A hard printed foot has to hold a plug-in muscle anchor firmly, yet release it by hand. Design the soft piece that lies under the anchor and makes this possible.

Datum: the front edge of the seat's floor. The seat is 4 mm wide, open at front and sides, with a wall 2 mm back. The anchor's underside lies 1.8 mm above the floor and must be pressed up against a lip. It has a groove across it, centred 0.9 mm from the front: 0.1 deep, 0.7 wide, 2.8 long, with 45° flanks.

Two things can hold your piece when the anchor is drawn forward. One is a rib on the floor, 2.6 long, 0.5 deep and 0.4 high, starting 0.1 from the front. The other is a 0.8 mm peg that stands 0.8 out of the wall, 0.95 above the floor. The peg comes in through the wall from behind, once your piece lies in the seat. Culture medium at 37 °C; 40 a year.

The press has to come from the material itself, so this is a cast silicone block, 1.9 mm high in a 1.8 mm gap. That 5% squeeze pushes the anchor against the lip. Silicone changes shape but not volume, so the block is only 3.8 mm wide and 1.9 deep, which leaves 0.1 mm at the front and each side for it to bulge.

A bead on top, 0.1 high and 2.6 long, drops into the anchor's groove. Its 45° ramps let the anchor out again under a firm pull.

No adhesive is needed. The lower front edge is notched to fit over the rib, which stops the block from following the anchor out. A 0.6 mm hole in the back, 0.9 deep, grips the peg and keeps the block from riding up over the rib. The shape is simple enough for an open pocket and a lid with one core pin.

The part in build123d (millimetres):

```python
"""Packer. A soft block that presses the lower anchor up against the foot's lip. Origin: the upper front edge of the deck, which is the seat's floor."""

from build123d import *

LEG_W = 4  # width of the seat and the anchor
GRIP = 0.2  # the silicone is this tight on the peg, on its diameter
ANCHOR_D = 2
BEAD_Y = 0.9  # from the seat's mouth
BEAD_H = 0.1
BEAD_W = 0.7  # at its root
BEAD_RAMP = 45
BEAD_L = 2.6
PACKER_H = 1.9  # free height: squeezed 5% under the anchor
BULGE = 0.1  # room for that at its front and sides
PACKER_W = LEG_W - 2 * BULGE
PACKER_D = ANCHOR_D - BULGE
RIB_L = 2.6  # on the deck, let into the packer's front: it keeps the packer in when the anchor is drawn
RIB_D = 0.5
RIB_H = 0.4
PEG_D = 0.8
PEG_PROUD = 0.8  # the lower peg, inside the seat: it holds the packer down behind the rib
PEG_PLAY = 0.1  # room past each peg's end
PEG_SOCKET = PEG_D - GRIP
FROM_FRONT_EDGE = (Align.CENTER, Align.MIN, Align.MIN)


def bead(length):
    """The catch's ridge, along x, on a floor at z = 0 whose front edge is at y = 0."""
    with BuildPart() as ridge:
        with BuildSketch(Plane.YZ):
            with Locations((BEAD_Y, 0)):
                Trapezoid(BEAD_W, BEAD_H, BEAD_RAMP, align=(Align.CENTER, Align.MIN))
        extrude(amount=length / 2, both=True)
    return ridge.part


catch = bead(BEAD_L)
with BuildPart() as packer:
    with Locations((0, BULGE, 0)):
        Box(PACKER_W, PACKER_D, PACKER_H, align=FROM_FRONT_EDGE)
        Box(RIB_L, RIB_D, RIB_H, align=FROM_FRONT_EDGE, mode=Mode.SUBTRACT)  # for the deck's rib
    with Locations((0, 0, PACKER_H)):
        add(catch)
    with Locations(Plane((0, ANCHOR_D, PACKER_H / 2), z_dir=(0, 1, 0))):
        Hole(PEG_SOCKET / 2, PEG_PROUD + PEG_PLAY)  # tight on the lower peg

result = packer.part
```
